The shoulder gear unit of a palletizing robot needs a housing end that closes it and carries its motor.

Distances run outward from the joint face; angles run from straight down toward the robot's rear.
- The joint face is 422 mm across. The gear unit's 332 mm spigot stands 6 mm proud of it, and its seal ring lies just outside that.
- Eighteen M12 screw heads, 18 mm wide and 12 high, stand on the joint face, every 20° from 0° on a 378 mm circle.
- M8 screws come through the joint from inside on the same circle, at 10, 30, 130, 150, 250 and 270°, and project 12 mm.
- The gear unit reaches 68 mm out at up to 316 mm across. Its 62 mm input shaft reaches 91 mm.
- The motor's mounting face is at 98 mm: 180 mm pilot with a seal ring just outside it, 200 mm square flange with its sides level and upright, four M12 in its corners on a 215 mm circle, which enter 15 mm. It weighs 45 kg and gives 119 N m peak.
- Grease must go in here. IP54.
- 60 a year.

Two things matter: the motor must stand true to the gear unit, and the room between them must hold grease. One round casting does both, with a 332 mm seat at one end and a 180 mm seat at the other.

Ductile iron, sand cast over a core, suits 60 a year. Turning it from solid would cut away most of a 422 mm block.

The side wall is about 15 mm thick. The end wall is about 25 mm at the motor, enough for the M12 threads, and its inside lies at least 4 mm beyond the gear unit. These four holes are drilled 20 mm deep and threaded 16 mm, which leaves 3 mm between their drill points and the cast inside. At 22 mm deep the points would stop only 1 mm short of it, less than the core can shift, and a hole that breaks through lets grease out past its screw. A central opening, at least 114 mm wide, lets the input shaft through.

The rim is 26 mm thick because the screw heads lie inside it: eighteen pockets, 21 mm wide and 13 deep, clear them. Between these are six blind M8 threads, so no cover screw shows or leaks outside. Two M10 x 1 grease ports, at top and bottom, go through the end wall beside the motor's pilot. Only joint faces, seats and holes are machined.

The part in CadQuery (millimetres):

```python
"""Left cover. z points outward, with the joint face at z = 300; x points down and y to the robot's rear."""

import math
import cadquery as cq

LEAD = 1  # lead-in chamfers


def ring(circle, count, first=0):
    angles = [math.radians(first + 360 * k / count) for k in range(count)]
    return [(circle / 2 * math.cos(a), circle / 2 * math.sin(a)) for a in angles]


MOTOR_PILOT, MOTOR_CIRCLE = 180, 215  # IEC flange 215, shaft 38
PLUG_M, PLUG_PITCH, PLUG_LENGTH = 10, 1, 8  # DIN 906; a grease nipple DIN 71412 or an oil hose takes its place for filling
CHEEK_R = 211
CHEEK_FACE = 300
COVER_FACE = 398
REDUCER_CIRCLE = 378
COVER_PILOT = 332
COVER_HOLES = (0, 6, 12, 1, 7, 13)  # the six of these holes that the cover takes
LEFT_COVER = [(CHEEK_R, 297), (CHEEK_R - 1, 326, 4), (178, 327, 3), (176, 395, 5), (150, 396), (147, 401)]  # r, level
COVER_ROOM = [(57, 401), (59, 374, 4), (161, 372, 8), (163, 297)]


def revolved(profile):
    """The solid of a profile (r, level) turned about z."""
    return cq.Workplane("XZ").polyline(profile).close().revolve(360, (0, 0), (0, 1))


def threaded(side, spots, top, m, drill, thread, depth):
    """Drilled holes with a thread, from a face that looks up (side 1) or down (side -1)."""
    r = drill / 2
    tip = r / math.tan(math.radians(140 / 2))
    profile = [(0, 0), (m / 2, 0), (m / 2, -thread), (r, -thread), (r, -depth), (0, -depth - tip)]
    hole = revolved([(u, side * level) for u, level in profile]).val()
    return (
        cq.Workplane("XY", origin=(0, 0, top))
        .pushPoints(spots)
        .eachpoint(lambda loc: hole.moved(loc), useLocalCoordinates=True)
    )


def cover_casting(outside):
    corners = outside + COVER_ROOM
    cover = revolved([c[:2] for c in corners]).rotate((0, 0, 0), (0, 0, 1), 200)
    for _, level, *radius in corners:
        if radius:
            rim = cq.selectors.BoxSelector((-1, -1, level - 0.1), (1, 1, level + 0.1))
            cover = cover.edges(rim).fillet(radius[0])
    return cover


casting = cover_casting(LEFT_COVER)

# joint face and motor face
piece = casting.intersect(
    cq.Workplane("XY", origin=(0, 0, CHEEK_FACE)).circle(CHEEK_R + 2).extrude(COVER_FACE - CHEEK_FACE)
)

# pilot on the reducer
piece = (
    piece.cut(cq.Workplane("XY", origin=(0, 0, CHEEK_FACE)).circle(COVER_PILOT / 2).extrude(8))
    .faces("<Z")
    .edges(cq.selectors.RadiusNthSelector(0))
    .chamfer(LEAD)
)

# pilot of the motor
piece = (
    piece.cut(cq.Workplane("XY", origin=(0, 0, COVER_FACE)).circle(MOTOR_PILOT / 2).extrude(-5))
    .faces(">Z")
    .edges(cq.selectors.RadiusNthSelector(0))
    .chamfer(LEAD)
)

# room for the heads of the reducer bolts
piece = piece.cut(
    cq.Workplane("XY", origin=(0, 0, CHEEK_FACE))
    .pushPoints(ring(REDUCER_CIRCLE, 18))
    .circle(21 / 2)
    .extrude(13)
)

# motor bolts, M12
piece = piece.cut(
    threaded(1, ring(MOTOR_CIRCLE, 4, 45), COVER_FACE, 12, 10.2, 16, 20)  # drilled 20 deep, so that 3 are left over the cast inside
)

# grease ports, M10 x 1
COVER_PLUGS = [(-124, 0), (124, 0)]  # grease goes in here, through the reducer, and out at the plug in its carrier
piece = piece.cut(
    threaded(1, COVER_PLUGS, COVER_FACE, PLUG_M, PLUG_M - PLUG_PITCH, PLUG_LENGTH + 4, 30)
)

# cover screws, M8, from inside, through the joint
cover_ring = ring(REDUCER_CIRCLE, 18, 10)
cover_spots = [cover_ring[k] for k in COVER_HOLES]
piece = piece.cut(threaded(-1, cover_spots, CHEEK_FACE, 8, 6.8, 14, 17))

result = piece
```
